- Carries rotor, belt pulley, brake and encoder of a 750 W servo motor. 600 a year, three per robot.
- z runs rearward from the motor's mounting face.
- Pulley: 12 mm bore, z = −19 to −5.5, with a 4 × 10 mm key.
- Front bearing: 15 mm bore, z = −3 to 6, inner ring 20.4 mm outside; it locates the shaft.
- Rotor: 30 mm bore, z = 10 to 38, bonded, fitted from the rear.
- Rear bearing: 12 mm bore, z = 41 to 47, inner ring 15.8 mm outside.
- Brake hub: 8 mm bore with a flat, z = 49.5 to 55.5.
- Encoder rotor: 6 mm bore with a flat, z = 65.5 to 69; its axial place matters.
- Peak torque 7.2 N m, belt pull up to 300 N, 6,000 rpm. The brake holds 2.5 N m.

Everything slides on from one end or the other, so the diameters step down both ways from a 33 mm collar in front of the rotor. The shaft is turned from pre-hardened 42CrMo4. That avoids hardening after machining and the distortion it brings. The seats are then ground.

The nose is the weakest place. Its 2.5 mm deep key seat leaves a 9.5 mm core, and 16 × 7,200 / (π × 9.5³) = 43 MPa at peak torque. The belt's pull, 6 mm from the seat's end, adds 32 × 300 × 6 / (π × 9.5³) = 21 MPa of bending. Both are low for this steel. The key seat ends 2 mm from the shaft's end.

A 20 mm shoulder stops the front bearing and a 15 mm one the rear. Both stay below the inner rings' outside diameters, so they don't rub on the seals or outer rings. The 8 mm tail ends in a shoulder at z = 65.5, which sets the encoder's gap without shims. Flats 0.5 mm deep drive brake hub and encoder. The whole shaft is 88 mm long.

CAD program (OpenSCAD, mm):

```openscad
// Main motor shaft.

$fn = 96;
eps = 0.01;

KEY = [4, 10, 2.5];  // DIN 6885 A: width, length, depth in the shaft
KEY_END = 2;  // from a key to the end of its shaft
SPIGOT = 2;

// The servo cartridge. z runs from the mounting face to the rear. Bearings: bore, outside, width, inner ring.
length = 43;
wall = 6;
stator_length = 32;  // over the end turns
rotor_bore = 30;
front = [15, 32, 9, 20.4];
rear = [12, 24, 6, 15.8];
shield = 6;
nose = [12, 19];  // diameter, length
brake_height = 16;

END_TURNS = 2;
TAIL_D = 8;
TIP_D = 6;
FLAT = 0.5;
COIL_START = 8;
BRAKE_HUB_START = 0.5;
ENCODER_ROTOR = [20, 0.5, 4];

// Where the iron of stator and rotor begins and ends.
stack_span = [COIL_START + END_TURNS, COIL_START + stator_length - END_TURNS];
brake_top = length + shield + brake_height;
shaft_end = brake_top + ENCODER_ROTOR[2];

PULLEY_W = 12;
MOTOR_FLANGE = 1.5;
edge = 0.3;

// The shaft from nose to tail: diameter, and where it ends. The bearing seats are ground to k5; the last shoulder sets the encoder's gap.
rear_seat = length - SPIGOT;
shaft_steps = [
    [nose[0], PULLEY_W + MOTOR_FLANGE - nose[1]],
    [front[0], wall],
    [floor(front[3]), COIL_START],
    [rotor_bore + 3, stack_span[0]],
    [rotor_bore, stack_span[1] + 1],
    [floor(rear[3]), rear_seat],
    [rear[0], rear_seat + rear[2] + 1],
    [TAIL_D, brake_top + ENCODER_ROTOR[1]],
    [TIP_D, shaft_end]
];

// The flats on +x for the brake hub and for the encoder: the shaft's diameter, and where the flat begins.
tail_flats = [
    [TAIL_D, length + shield + BRAKE_HUB_START],
    [TIP_D, brake_top + ENCODER_ROTOR[1]]
];

// One step of the half section, with its outer corners chamfered.
function step_points(i) =
    let (
        last = len(shaft_steps) - 1,
        r = shaft_steps[i][0] / 2,
        end = shaft_steps[i][1],
        start = i == 0 ? -nose[1] : shaft_steps[i - 1][1],
        before = i == 0 ? 0 : shaft_steps[i - 1][0] / 2,
        after = i == last ? 0 : shaft_steps[i + 1][0] / 2
    )
    concat(
        before < r ? [[r - edge, start], [r, start + edge]] : [[r, start]],
        after < r ? [[r, end - edge], [r - edge, end]] : [[r, end]]
    );

module shaft_section() {
    polygon([
        [0, -nose[1]],
        for (i = [0 : len(shaft_steps) - 1]) each step_points(i),
        [0, shaft_end]
    ]);
}

module key_outline() {
    hull()
        for (side = [-1, 1])
            translate([side * (KEY[1] - KEY[0]) / 2, 0])
                circle(d = KEY[0]);
}

// The key's seat on +x, near the end of the nose.
module nose_key() {
    translate([nose[0] / 2 - KEY[2], 0, -nose[1] + KEY_END + KEY[1] / 2])
        rotate([0, 90, 0])
            linear_extrude(KEY[0])
                key_outline();
}

difference() {
    rotate_extrude()
        shaft_section();

    for (flat = tail_flats)
        translate([flat[0] / 2 - FLAT, -flat[0] / 2, flat[1]])
            cube([1, flat[0], shaft_end - flat[1] + eps]);

    nose_key();
}
```
